A mouse robot's left flank is a circuit board that holds a motor, an eye and the nose axle. Positions are (u, v) in mm: u runs aft along its seam with the top board, v down from it.

- The seam runs from u = 0 to 78. Five solder bridges in its inner corner, centred at u = 6.6, 20, 44.2, 55.7 and 74.3, hold the board to the top board and carry current between them.
- Nose axle: 1.2 mm wire at (-4.4, 3.0), 32° off square.
- Whisker: two live wires, together 0.65 mm wide, pass freely at (3, 3.1) and must touch a contact within 1 mm of sideways movement.
- Eye: two 0.5 mm leads at (9.1, 1.8) and (9.1, 4.4).
- Battery board tab: 3.2 x 1.6 mm at (32.9, 10.4), 19° off square.
- Battery cradle: 1.2 mm wire at (74.3, 5.8), 21° off square.
- Motor: 12 mm wide, 15 long, taped inside; its shaft end is centred at (68.8, 21.8), its axis 12° from square to the seam. One 0.6 mm lead through.
- Floor clearance of 2 mm: v below 7.6 + 0.39u.
- 4,000 a year.

Because the board has to carry both wires and loads, I use 1.6 mm FR4, etched, plated and routed. The front half of the lower edge is a curve that follows the floor line: at u = 18.5 it is 14.1 mm deep, where 14.8 is allowed. Behind a notch with a 1 mm radius, the rear corner drops to 23 mm to back the motor. A narrow tip reaches forward to u = -8 round the axle.

Wires that cross at a slant need longer holes. The axle takes 1.2/cos 32° + 1.6 x tan 32° = 2.4 mm, so it gets a slot of 2.7 x 1.3 mm, turned along the slant, whose narrow width still guides the wire. The cradle's hole is 2.1 mm for the same reason, and the tab's slot 5.6 x 2.6 mm.

The whisker contact is simply a plated 2.8 mm hole: (2.8 - 0.65)/2 leaves about 1 mm a side, and the slant takes a little off that. Leads get 0.9 mm holes. Each solder bridge has a 0.5 mm via in its land, 1.4 mm below the seam, which takes its current through to the outer face.

The part in build123d (millimetres):

```python
"""Left side board: x is u, y is -v, and z runs outward from the inner face."""

from math import atan2, cos, degrees, radians, sin, sqrt
from build123d import *

LEFT = -1
BOARD = 1.6
PITCH = 20  # slope of the top board to the floor
TAPER = 13  # each seam to the middle line
FLARE = 30  # side boards, outward from square
NOSE_HALF = 5.7
CORNER_X = 76
SEAM_LENGTH = CORNER_X / cos(radians(TAPER))  # the rear corners lie flush, which sets the side boards lengthwise
TIP_START = (-1, 0)
TIP_TOP = (-8, 1.8)
TIP_BOTTOM = (-8, 3.2)
BELLY = [(-3, 5.6), (5.5, 8.8), (18.5, 14.1), (32.5, 18.6), (47.5, 21.2), (63, 19.5)]
MOTOR_CORNER = (75, 23)
NOTCH_R = 1
SEAMS = {"plus": 6.6, "motor": 20, "eye": 44.2, "feeler": 55.7, "middle": 74.3}
SEAM_VIAS = {**SEAMS, "plus": 5.6, "eye": 43.2, "feeler": 53}
SEAM_VIA_INSET = (1.9, 1.4)  # top board, side board
VIA_HOLE = 0.5
GRID = 2.54
LEAD_HOLE = 0.9
BALL_D = 9.5
BALL_AT = (-4.8, 0, -3.8)
AXLE_D = 1.2  # takes a head-on knock alone, up to about 500 N; the ball stays clear of the top board
AXLE_SLOT = (2.7, 1.3)  # the axle crosses the flared board at a slant, and bears on the slot's plated walls
WHISKER_RING_AT = (3, 3.1)
WHISKER_RING_D = 2.8
EYE_AT = (9.1, 3.1)
MOTOR_AXIS_AT = (69, 21)  # on the side board
MOTOR_FLATS = 10
MOTOR_LENGTH = 15
MOTOR_REAR_BOSS = (5, 1.2)  # closed over the rear bush
SHAFT_LENGTH = 8
MOTOR_PLUS_PAD = (63.5, 4.8)
TAPE = (9, 11, 1.5)
TYRE_D = 10
TYRE_LENGTH = 7
TYRE_EDGE = 1
HUB_COLLAR = (6.5, 1)
HUB_BORE_DEPTH = 6.7  # the shaft bottoms with the collar 0.5 from the bush
CRADLE_WIRE = AXLE_D
CRADLE_AHEAD = 0.6  # of the motors' shafts
CRADLE_HOLE = 2.1  # the wire crosses the board at a slant
CROSS_X = 33.6
CROSS_LEAN = 17  # lets the battery pass under the amplifier's socket
SLOT = (5.6, 2.6)
SIDE_SLOT_DROP = 10.4
BODY = Pos(0, 0, BALL_D / 2) * Rot(0, -PITCH, 0) * Pos(-Vector(BALL_AT))  # from the top board to the floor
REARWARD = Vector(cos(radians(PITCH)), 0, -sin(radians(PITCH)))
UPWARD = Vector(sin(radians(PITCH)), 0, cos(radians(PITCH)))
SEAM_START = Vector(0, -NOSE_HALF, -BOARD)  # left seam; the boards meet at their inner edges
ALONG = Vector(cos(radians(TAPER)), -sin(radians(TAPER)), 0)
LEVEL_OUT = Vector(-sin(radians(TAPER)), -cos(radians(TAPER)), 0)
DOWN = LEVEL_OUT * sin(radians(FLARE)) - Vector(0, 0, cos(radians(FLARE)))
OUT = LEVEL_OUT * cos(radians(FLARE)) + Vector(0, 0, sin(radians(FLARE)))


def across(v, side):
    """A point or direction of the left side, for either side."""
    return Vector(v.X, -side * v.Y, v.Z)


def on_side(u, v, out=0.0, side=LEFT):
    """A point of a side board: along the seam, down from it, out from the inner face."""
    return across(SEAM_START + ALONG * u + DOWN * v + OUT * out, side)


def flat(spot, side=LEFT):
    """A spot of a side board in that board's own x and y."""
    return spot[0], side * spot[1]


def world(point):
    return (BODY * Pos(point)).position


def row(middle, turn, pitch, count):
    """Lead holes in a line."""
    steps = [(k - (count - 1) / 2) * pitch for k in range(count)]
    return [(middle[0] + s * cos(radians(turn)), middle[1] + s * sin(radians(turn))) for s in steps]


CROSS = Plane((CROSS_X, 0, -BOARD / 2), (0, 1, 0), (cos(radians(CROSS_LEAN)), 0, -sin(radians(CROSS_LEAN))))
SIDE_SLOT_AT = ((CROSS.origin - on_side(0, SIDE_SLOT_DROP, BOARD / 2)).dot(CROSS.z_dir) / ALONG.dot(CROSS.z_dir), SIDE_SLOT_DROP)
SIDE_SLOT_TURN = 90 + degrees(atan2(DOWN.dot(CROSS.z_dir), ALONG.dot(CROSS.z_dir)))
AXLE_CROSSING = Vector(BALL_AT) + Vector(0, (on_side(0, 0, BOARD / 2) - Vector(BALL_AT)).dot(OUT) / OUT.Y, 0) - SEAM_START
AXLE_HOLE_AT = (AXLE_CROSSING.dot(ALONG), AXLE_CROSSING.dot(DOWN))
AXLE_SLOT_TURN = degrees(atan2(-DOWN.Y, -ALONG.Y))
SHAFT_WAY = (DOWN - ALONG * (DOWN.dot(REARWARD) / ALONG.dot(REARWARD))).normalized()
SHAFT_STEEP = -SHAFT_WAY.dot(UPWARD)
WHEEL_Z = SHAFT_LENGTH - HUB_BORE_DEPTH + HUB_COLLAR[1]  # from the motor's face to the tyre
RIM_HEIGHT = TYRE_EDGE + (TYRE_D / 2 - TYRE_EDGE) * sqrt(1 - SHAFT_STEEP**2)
MOTOR_AXIS = on_side(*MOTOR_AXIS_AT, -TAPE[2] - MOTOR_FLATS / 2)
MOTOR_FACE = MOTOR_AXIS + SHAFT_WAY * ((world(MOTOR_AXIS).Z - RIM_HEIGHT) / SHAFT_STEEP + TYRE_EDGE - TYRE_LENGTH - WHEEL_Z)
CRADLE_FOOT = MOTOR_FACE - REARWARD * CRADLE_AHEAD
ARM_WAY = SHAFT_WAY.cross(REARWARD)
ARM_HEIGHT = MOTOR_LENGTH + MOTOR_REAR_BOSS[1] + CRADLE_WIRE / 2
ARM_CROSSING = CRADLE_FOOT - SHAFT_WAY * ARM_HEIGHT + ARM_WAY * ((on_side(0, 0, BOARD / 2) - CRADLE_FOOT).dot(OUT) / ARM_WAY.dot(OUT))
CRADLE_HOLE_AT = ((ARM_CROSSING - SEAM_START).dot(ALONG), (ARM_CROSSING - SEAM_START).dot(DOWN))
EYE_PINS = row(EYE_AT, 90, GRID, 2)
SIDE_VIAS = {name: (u, SEAM_VIA_INSET[1]) for name, u in SEAM_VIAS.items()}

with BuildPart() as board:
    with BuildSketch() as outline:
        with BuildLine():
            Polyline(*map(flat, (BELLY[-1], MOTOR_CORNER, (SEAM_LENGTH, 0), TIP_START, TIP_TOP, TIP_BOTTOM)))
            Spline(*map(flat, (TIP_BOTTOM, *BELLY)))
        make_face()
        fillet(outline.vertices().sort_by_distance((*flat(BELLY[-1]), 0))[0], NOTCH_R)
        with Locations(flat(SIDE_SLOT_AT)):
            SlotOverall(*SLOT, rotation=-SIDE_SLOT_TURN, mode=Mode.SUBTRACT)
        with Locations(flat(AXLE_HOLE_AT)):
            SlotOverall(*AXLE_SLOT, rotation=-AXLE_SLOT_TURN, mode=Mode.SUBTRACT)
    extrude(amount=BOARD)
    with Locations(flat(WHISKER_RING_AT)):
        Hole(WHISKER_RING_D / 2)
    with Locations(flat(CRADLE_HOLE_AT)):
        Hole(CRADLE_HOLE / 2)
    with Locations(*map(flat, (*EYE_PINS, MOTOR_PLUS_PAD))):
        Hole(LEAD_HOLE / 2)
    with Locations(*map(flat, SIDE_VIAS.values())):
        Hole(VIA_HOLE / 2)

result = board.part
```
